Please design the cross member that holds a camera head's pan servo above a robot's shelf. It stands upright across the robot, with its centreline 12 mm above the shelf.

From the robot's middle, along that line, M3 screws join it to its neighbours:
- servo bracket, on the front face: -11.9 and 18.1
- two feet on the front face: ±47
- two feet on the rear face: -29.9 and 36.1

The servo's stall torque is 0.54 N m about a vertical axis. Assume that the rear feet take it alone. The head also leans forward on the bracket with about 90 N mm. Leave 4 mm free above the shelf for a servo lead. The joints are made before the head goes on, with little room for a spanner afterwards. One a year.

All six screws lie on one line, so a flat strip does the job: 108 x 14 x 1.5 mm, laser cut in DC01 steel and zinc plated. No bend is needed. Its lower edge is 5 mm above the shelf, which lets the lead pass.

At stall the rear feet, 66 mm apart, react with 540/66 = 8.2 N each. The bracket's screws are 18 mm from them, so the strip bends with 147 N mm. Across a hole 9.75 mm of width remains, which gives about 40 MPa. DC01 yields at 140 MPa or more.

The forward lean twists each 18 mm length by less than 0.1°, so the camera stays steady.

All six holes are 4.25 mm for M3 clinch nuts. Every screw then goes in with a driver alone. The ends are rounded about the outer holes.

An M3 clinch nut's shank measures up to 4.22 mm, 0.02 mm more than a 4.2 mm hole would take. The holes are therefore held to 4.25 mm, +0.08/0, measured after plating.

CAD program (CadQuery, mm):

```python
"""Strap. It lies flat: x runs to the robot's left from its middle, y up from the centreline, z forward from the rear face."""

import cadquery as cq

SIDES = (-1, 1)  # right, left
SHEET = 1.5
CLINCH_HOLE = 4.25  # for M3 clinch nuts: +0.08/0 after plating
SERVO_OFFSET = 10.1  # from the middle of the case to the output
BRACKET_DROP = 15  # from its back to the servo's middle
STRAP_BOLT_PITCH = 30
CORNER_X = 47
REAR_CORNER_PITCH = 66  # of the pair behind the strap, about the pan servo's middle
STRAP_W = 14
PAN_X = -7
PAN_Y = -79
STRAP_Y = PAN_Y + BRACKET_DROP
PAN_MID_X = PAN_X + SERVO_OFFSET
CORNERS = [(s * CORNER_X, STRAP_Y, -1) for s in SIDES] + [(PAN_MID_X + s * REAR_CORNER_PITCH / 2, STRAP_Y + SHEET, 1) for s in SIDES]  # x, y, the way that the foot points
STRAP_BOLTS = [(PAN_MID_X + s * STRAP_BOLT_PITCH / 2, STRAP_Y, -1) for s in SIDES] + CORNERS


strap = (
    cq.Workplane("XY")
    .slot2D(2 * CORNER_X + STRAP_W, STRAP_W)
    .pushPoints([(x, 0) for x, _, _ in STRAP_BOLTS])
    .circle(CLINCH_HOLE / 2)
    .extrude(SHEET)
)

result = strap
```
